Equipment on a spraying drone hangs from a round crossbar, 20 mm outside with a thin wall. Two-piece clamps grip the bar, and this is the far half, away from the screw heads.

- The near half has two 4.5 mm holes, 15 mm above and below the bar's axis, for long M4 screws.
- A mounting plate lies against this half's back, on the ends of the same screws.
- It must be possible to take that plate off without the clamp letting go of the bar.
- Worst load: a 0.6 kg pump, its weight 46 mm behind the bar's axis, at 3 g, shared by two clamps.
- Spray liquid and rinsing.

Please plan for 1,200 a year.

If the plate's nuts also closed the clamp, taking the plate off would free the bar. So this half has M4 threads right through. The screws tighten the clamp in them, and their ends stand out behind for the plate and its own nuts.

The block is 40 mm long and 10 mm wide along the bar, milled from 6061-T6. Its seat has the bar's 20 mm diameter, and its face stops 0.5 mm short of the axis, so the halves never meet and the screws always squeeze the bar. Behind the seat 4 mm of metal remains, and 3 mm beside each thread.

The pump twists each clamp with 0.6 x 9.81 x 3 x 0.046 / 2 = 0.4 N m. With 1 kN in each screw and friction of 0.15, the grip holds 2 x 2,000 x 0.15 x 0.01 = 6 N m.

The model, in CadQuery:

```python
"""Tapped bar clamp, lying flat: the bar runs along z through the origin, the back faces +y, and x is upright on the drone."""

import cadquery as cq

CLAMP_T = 10
CLAMP_GAP = 1
LEG_D = 20
BAR_CLAMP_L, BAR_CLAMP_H, BAR_CLAMP_BOLTS = 40, 14, 30
SIDES = (1, -1)

d = LEG_D
height = BAR_CLAMP_H
length = BAR_CLAMP_L
bolts = BAR_CLAMP_BOLTS
hole = 4

part = (
    cq.Workplane("XY", origin=(0, CLAMP_GAP / 2, 0))
    .box(length, height - CLAMP_GAP / 2, CLAMP_T, centered=(True, False, True))
    .edges("|Z and >Y").fillet(2)
    .edges("|Z and <Y").fillet(1)
)
part = part.cut(cq.Workplane("XY").circle(d / 2).extrude(CLAMP_T, both=True))
part = part.cut(
    cq.Workplane("XZ")
    .pushPoints([(s * bolts / 2, 0) for s in SIDES])
    .circle(hole / 2)
    .extrude(-height)
)

result = part
```
